A servo motor's encoder has its hub clamped to the shaft; its body must be kept from turning but left free to follow the shaft's wobble. Design the link between body and motor.

Use the shaft axis, with z = 0 at the encoder's underside. The body is 36.8 mm across. It has two flat pads facing outward at x = ±19.2, each with an M2.5 thread at z = 10.2. The motor offers two posts, 7 to 9 mm across, at y = ±25.5, with M3 threads in their tops at z = 10.2. The floor below is at z = −3.3. The shaft there is 13 mm across.

Run-out and bearing play come to 0.04 mm; the encoder may see 4 N from it. The body must be adjustable by at least 3° either way about the axis, then locked. The space reaches 109 °C. 8,000 a year.

Free sideways but stiff in rotation calls for two pairs of thin legs at right angles. One pair is screwed to the encoder's pads and bends along x; the other goes to the posts and bends along y. Turning would load all four in their own plane, where they are stiff.

A flat ring under the encoder joins them, 34 mm outside, with a 22 mm bore that clears the shaft. It lies 1.5 mm above the floor. The whole part is 0.4 mm stainless spring strip, stamped and bent, with a 1.6 mm inner bend radius so it doesn't crack. The strip runs at 45° to every bend, so no bend lies along the grain.

I estimate 90 N/mm or less across the shaft, so 0.04 mm gives 3.6 N; this is close to the limit and has to be tested.

The post legs end in ears with curved slots, 3.3 mm wide, which allow 6° either way.

CAD program (CadQuery, mm):

```python
"""Encoder flexure. Two upright legs are screwed to the encoder and give along x; two more end in ears on the posts and give along y. All four are stiff against turning. Here z = 0 is the ring's underside, 1.8 mm below the encoder's."""

import math
import cadquery as cq

HOUSING_END = 106
POST_R = 25.5
POST_TOP = 24
FLEXURE_T, FLEXURE_BEND, FLEXURE_D, FLEXURE_BORE, FLEXURE_AT = 0.4, 1.6, 34, 22, 118  # 90 N/mm or less across the shaft, 25 along it
LEG_AT, LEG_W, LEG_CORNER, LEG_H, LEG_HOLE, LEG_HOLE_AT = 19.2, 12, 1.5, 15.5, 2.7, 12
EAR_TO, EAR_SLOT_W, EAR_SLOT_ARC = 29.5, 3.3, 12  # the slot's arc gives 6 degrees either way; 3 are needed
EAR_AT = HOUSING_END + POST_TOP - FLEXURE_AT


def flexure_ring():
    """The flat ring, with the roots of its four legs."""
    length = 2 * (LEG_AT - FLEXURE_BEND)
    return (
        cq.Workplane("XY")
        .circle(FLEXURE_D / 2)
        .extrude(FLEXURE_T)
        .union(cq.Workplane("XY").rect(length, LEG_W).extrude(FLEXURE_T))
        .union(cq.Workplane("XY").rect(LEG_W, length).extrude(FLEXURE_T))
        .edges("|Z")
        .filter(lambda e: abs(math.hypot(e.Center().x, e.Center().y) - FLEXURE_D / 2) < 0.01)
        .fillet(0.8)
        .faces(">Z")
        .workplane(origin=(0, 0, 0))
        .hole(FLEXURE_BORE)
    )


def polar(radius, degrees):
    """The (x, y) point at a radius and an angle."""
    angle = math.radians(degrees)
    return radius * math.cos(angle), radius * math.sin(angle)


inner, outer, root, back = FLEXURE_BEND, FLEXURE_BEND + FLEXURE_T, LEG_AT - FLEXURE_BEND - 0.1, LEG_AT + FLEXURE_T
heel = LEG_AT - inner  # where the bend starts

leg = (
    cq.Workplane("XZ")
    .moveTo(root, 0)
    .lineTo(heel, 0)
    .tangentArcPoint((back, outer), relative=False)
    .lineTo(back, LEG_H)
    .lineTo(LEG_AT, LEG_H)
    .lineTo(LEG_AT, outer)
    .tangentArcPoint((heel, FLEXURE_T), relative=False)
    .lineTo(root, FLEXURE_T)
    .close()
    .extrude(LEG_W / 2, both=True)
    .edges("|X")
    .edges(">Z")
    .fillet(LEG_CORNER)
    .cut(cq.Workplane("YZ").center(0, LEG_HOLE_AT).circle(LEG_HOLE / 2).extrude(2 * LEG_AT))
)

slot_in, slot_out, slot_end = POST_R - EAR_SLOT_W / 2, POST_R + EAR_SLOT_W / 2, EAR_SLOT_ARC / 2
ear_slot = (
    cq.Workplane("XY", origin=(0, 0, EAR_AT))
    .moveTo(*polar(slot_in, -slot_end))
    .threePointArc(polar(slot_in, 0), polar(slot_in, slot_end))
    .tangentArcPoint(polar(slot_out, slot_end), relative=False)
    .threePointArc(polar(slot_out, 0), polar(slot_out, -slot_end))
    .tangentArcPoint(polar(slot_in, -slot_end), relative=False)
    .close()
    .extrude(FLEXURE_T)
)
ear = (
    cq.Workplane("XZ")
    .moveTo(root, 0)
    .lineTo(heel, 0)
    .tangentArcPoint((back, outer), relative=False)
    .lineTo(back, EAR_AT - inner)
    .tangentArcPoint((back + inner, EAR_AT), relative=False)
    .lineTo(EAR_TO, EAR_AT)
    .lineTo(EAR_TO, EAR_AT + FLEXURE_T)
    .lineTo(back + inner, EAR_AT + FLEXURE_T)
    .tangentArcPoint((LEG_AT, EAR_AT - inner), relative=False)
    .lineTo(LEG_AT, outer)
    .tangentArcPoint((heel, FLEXURE_T), relative=False)
    .lineTo(root, FLEXURE_T)
    .close()
    .extrude(LEG_W / 2, both=True)
    .edges("|Z")
    .edges(">X")
    .fillet(LEG_CORNER)
    .cut(ear_slot)
)

flexure = flexure_ring()
for part, angle in ((leg, 0), (leg, 180), (ear, 90), (ear, 270)):
    flexure = flexure.union(part.rotate((0, 0, 0), (0, 0, 1), angle))

result = flexure
```
